- Upper half of an adjustable push link between a hand lever and a plunger. Distances run along the link from the lever-pin axis.
- Lever: legs 15.56 mm apart inside. The pin is 5 mm, with a knurled band 2 mm long and 5.1 mm across near one end; it must turn with the link.
- Adjusting screw: M6 x 0.75, right-handed. Its tip moves between 3.1 and 7.5 mm. A 9 mm clip near the tip must stop against the link at the longest setting, with its far face at 9.5 mm.
- The screw's 8 mm hub must stop against the link at 15.5 mm, at the shortest setting. The 14.5 mm wheel's face is then at 20.6 mm.
- A friction spring, 10 mm outside and 3.6 mm when solid, sits between link and wheel.
- Push: 3.9 kN when jammed.
- 30,000 a year; damp.

Two stops fix the nut: it must fill the space from 9.5 to 15.5 mm, which is 6 mm, one thread diameter. At the shortest setting the screw fills only 4.5 mm of it, which I accept.

A fork runs from the nut to the pin. It is 15 mm wide, for play inside the lever, with 2 mm legs and an 11 mm gap that lets the 9 mm clip pass. Jammed, the pin bears on the legs with 3,900 / (2 × 2 × 5) = 195 MPa. The 5 mm eye grips the pin's knurl.

The link runs 3 mm past the nut, with a 10.5 mm counterbore that guides the friction spring. Without the counterbore the spring would have 2.1 mm at the shortest setting, less than its solid length. That end is 14 mm high, not 13, to leave 1.75 mm above and below the bore. At the sides the wall is 2.25 mm, but the 2 mm rounding of the corners thins it to 0.25 mm at the lip, which only guides the spring.

At this volume the blank is pressed and sintered steel. The eye, thread and counterbore are machined, and the part is nickelled. Its pores are sealed with resin first, or they would hold plating bath and rust from within.

CAD program (FreeCAD, mm):

```python
"""Upper link.

z runs from the counterbored end, 18.5 mm from the lever-pin axis, toward that axis.
"""

import FreeCAD as App
import Part
from FreeCAD import Vector

LINK_PIN_D = 5
UPPER_W = 15
UPPER_L = 18.5
LINK_H, LINK_LEG, LINK_EYE, LINK_TIP, LINK_NUT = 13, 2, 5, 8, 6
UPPER_NUT = [(7, -1), (7, 3.4), (LINK_H / 2, 4)]
BRAKE_SEAT_D, BRAKE_SEAT = 10.5, 3
THREAD = 6


def both_sides(half):
    return half + [(-x, y) for x, y in reversed(half)]


def prism(points, direction):
    return Part.Face(Part.makePolygon(points + points[:1])).extrude(direction)


def edges_in(shape, low, high):
    """Edges whose centre lies in the box from low to high."""
    box = App.BoundBox(*low, *high)
    return [e for e in shape.Edges if box.isInside(e.CenterOfMass)]


end = UPPER_L + LINK_EYE
slot = UPPER_W / 2 - LINK_LEG
floor = BRAKE_SEAT + LINK_NUT

# A fork along z, from the counterbored end.
outline = both_sides([(UPPER_W / 2, 0), (UPPER_W / 2, end), (slot, end), (slot, floor)])
fork = prism([Vector(-LINK_H, y, z) for y, z in outline], Vector(2 * LINK_H, 0, 0))
fork = fork.makeFillet(2, edges_in(fork, (-1, -UPPER_W, -0.1), (1, UPPER_W, 0.1)))
fork = fork.makeFillet(0.5, edges_in(fork, (-1, -UPPER_W, end - 0.1), (1, UPPER_W, end + 0.1)))
fork = fork.makeFillet(0.6, edges_in(fork, (-1, -slot - 0.1, floor - 0.1), (1, slot + 0.1, floor + 0.1)))

outline = both_sides(UPPER_NUT + [(LINK_H / 2, UPPER_L + 0.5), (LINK_TIP / 2, end - 0.3), (LINK_TIP / 2, end + 1)])
profile = prism([Vector(x, -UPPER_W, z) for x, z in outline], Vector(0, 2 * UPPER_W, 0))
profile = profile.makeFillet(0.4, edges_in(profile, (-8, -1, 3), (8, 1, 4.5)))
profile = profile.makeFillet(4, edges_in(profile, (-8, -1, UPPER_L), (8, 1, UPPER_L + 1)))

pin = Part.makeCylinder(LINK_PIN_D / 2, 2 * UPPER_W, Vector(0, -UPPER_W, UPPER_L), Vector(0, 1, 0))
thread = Part.makeCylinder(THREAD / 2, end + 2, Vector(0, 0, -1))
seat = Part.makeCylinder(BRAKE_SEAT_D / 2, BRAKE_SEAT)

result = fork.common(profile).cut(pin).cut(thread).cut(seat)
Part.show(result)
```
